A pushing robot needs a closing sheet under its frame, to keep arena dirt out. One a year.

Datum: the robot's centre, x forward, y left. The frame's outline is an octagon with corners at (±155, ±425) and (±445, ±185). M6 screws go up into it, 14 mm inside the outline. On each slanting side they are 50, 190 and 330 mm from the end corner; on each end, at y = ±135. After welding, their places are spotted on the frame through this sheet's holes; the frame is drilled there to 8 mm, and only then gets its weld nuts.

Two tyres, 260 long and 112 wide, reach through at x = 0, from y = 276 to 388 on each side. For a change, a wheel moves 10 mm outward and drops straight down. Frame tubes border this bay at x = ±133.

Castors swivel fully round at x = ±290, y = 0, sweeping a circle 136 mm across.

Two people lift the robot, so keep the sheet light. The frame carries the loads.

The frame does the work, so the sheet can be thin and light. Its area is about 0.5 m²; in 2 mm aluminium it weighs 2.7 kg, and in steel of the same thickness nearly 8. I use 5052-H32, laser-cut flat.

The outline follows the frame's octagon. Each wheel bay is a slot 266 mm long, flush with the tubes beside it, which leaves 3 mm at each end of the tyre. It starts at y = 268, 8 mm inboard of the tyre, and is open to the outside, so the wheel can move out and drop. Its inner corners have 12 mm radii, so that cracks don't start there.

The castor openings are 150 mm across, 7 mm clear of the wheel's sweep all round.

Sixteen holes of 7.5 mm take the M6 screws. That leaves 0.75 mm all round, too little for a welded frame of this size, which is never quite true. So the frame is drilled from this sheet after welding, and the room is for small errors in drilling and in placing the weld nuts.

The part in CadQuery (millimetres):

```python
"""Floor."""

import cadquery as cq

SIDE_X = 155
SIDE_Y = 425
END_X = 445
END_Y = 185
PANE_HOLE = 7.5  # M6, with 0.75 mm of room all round; the frame is drilled from these holes after welding
TUBE_W = 20
CROSS_X = 143
FLOOR_T, FLOOR_SCREW_IN = 2, 14
FLOOR_CORNER_SCREWS, FLOOR_END_SCREWS = (50, 190, 330), (50, 320)  # along each slanting side from the end corner; along each end from its corner
WHEEL_SLOT_Y, CASTOR_OPENING, FLOOR_R = 268, 150, 12
CASTOR_X = 290
DRIVE_RAIL_L = 2 * CROSS_X - TUBE_W


def flip(point, sx=1, sy=1):
    return (sx * point.x, sy * point.y)


QUARTERS = [(1, 1), (-1, -1), (1, -1), (-1, 1)]
CORNER_RING = cq.Plane((END_X, END_Y, 0), (SIDE_X - END_X, SIDE_Y - END_Y, 0), (0, 0, 1))
FLOOR_SCREWS = [flip(CORNER_RING.toWorldCoords((step, FLOOR_SCREW_IN, 0)), sx, sy) for sx, sy in QUARTERS for step in FLOOR_CORNER_SCREWS]
FLOOR_SCREWS += [(sx * (END_X - FLOOR_SCREW_IN), step - END_Y) for sx in (1, -1) for step in FLOOR_END_SCREWS]

half = [(SIDE_X, -SIDE_Y), (END_X, -END_Y), (END_X, END_Y), (SIDE_X, SIDE_Y)]

wheel_slots = (
    cq.Workplane("XY")
    .pushPoints([(0, SIDE_Y), (0, -SIDE_Y)])
    .rect(DRIVE_RAIL_L, 2 * (SIDE_Y - WHEEL_SLOT_Y))
    .extrude(FLOOR_T)
    .edges("|Z")
    .fillet(FLOOR_R)
)

floor = (
    cq.Workplane("XY")
    .polyline(half + [(-x, -y) for x, y in half])
    .close()
    .pushPoints([(CASTOR_X, 0), (-CASTOR_X, 0)])
    .circle(CASTOR_OPENING / 2)
    .extrude(FLOOR_T)
    .cut(wheel_slots)
    .faces(">Z")
    .workplane(origin=(0, 0, 0))
    .pushPoints(FLOOR_SCREWS)
    .hole(PANE_HOLE)
)

result = floor
```
